Your part carries one propeller of a flying toy and turns it from a gear below. Datum: the lower face of the lower bush, z up.

- Two bronze bushes with 1.5 mm bores lie at z 0 to 2 and 15.8 to 17.8.
- The acetal gear's blind bore is 1.27 mm, from its mouth at z -0.2 to its floor at z -3.4. The gear is pressed on from below after the shaft has been dropped in from above.
- The propeller's hexagon socket is 3.1 mm across flats, from z 18.4 up to its floor at z 22.4. An M1.6 screw on the axis reaches 2.1 mm below that floor.
- The shaft may rise or fall 0.2 mm from this position.

Expect 3.0 mN m, 0.36 N of lift and 12,800 rpm, plus blade strikes. 400,000 a year.

A thick end over a thin stem, 400,000 times a year, suits cold heading, with the stem extruded from thicker wire. I use bolt steel 23MnB4, hardened, because a blade strike must not bend the shaft. Running torque is no issue: 16 x 3.0/(π x 1.3³) = 7 MPa at the seat.

The head is a hexagon 3 mm across flats and 4.4 mm high. It drives the propeller and stops the shaft 0.2 mm above the upper bush. It is tapped M1.6 for 2.6 mm, deeper than the screw reaches.

The journal is ground to 1.47 mm, for 0.03 mm of clearance in the bushes. The last 3.2 mm steps down to 1.3 mm and is knurled for the gear. That end must pass both bushes, so the knurl has to stay under 1.5 mm. A 20° cone joins the two diameters, and a 0.15 mm chamfer starts the gear.

CAD program (build123d, mm):

```python
"""Rotor shaft. Its origin is under the head."""

import math
from build123d import *

GEAR_Z = 18.8
GEAR_HUB = 4
GEAR_FLOOR = 0.8
SHAFT_D, SHAFT_HEX, SHAFT_HEAD_Z, SHAFT_TOP, SHAFT_TAP = 1.5, 3, 41, 45.4, 3.6
JOURNAL_D, SEAT_D, SEAT_CONE, SHAFT_POINT = SHAFT_D - 0.03, 1.3, 20, 0.15  # the gear's seat is 1.38 over its knurl, and passes the bushes freely
SHAFT_L, SEAT_L = SHAFT_HEAD_Z - GEAR_Z - GEAR_FLOOR, GEAR_HUB - GEAR_FLOOR


def tan(angle):
    return math.tan(math.radians(angle))


def shank(journal_d):
    """The rotor shaft's outline under its head, as (radius, z) from the tip: point, seat, cone, journal."""
    seat, step = SEAT_D / 2, SEAT_L - SHAFT_L
    return [(0, -SHAFT_L), (seat - SHAFT_POINT, -SHAFT_L), (seat, SHAFT_POINT - SHAFT_L), (seat, step), (journal_d / 2, step + (journal_d / 2 - seat) / tan(SEAT_CONE)), (journal_d / 2, 0)]


head = SHAFT_TOP - SHAFT_HEAD_Z
with BuildPart() as shaft:
    with BuildSketch(Plane.XZ):
        Polygon(*shank(JOURNAL_D), (0, 0), align=None)
    revolve(axis=Axis.Z)
    with BuildSketch():
        RegularPolygon(SHAFT_HEX / 2, 6, major_radius=False)
    extrude(amount=head)
    with Locations((0, 0, head)):
        Hole(0.8, SHAFT_TAP - 1)  # M1.6
        Hole(0.625, SHAFT_TAP)

result = shaft.part
```
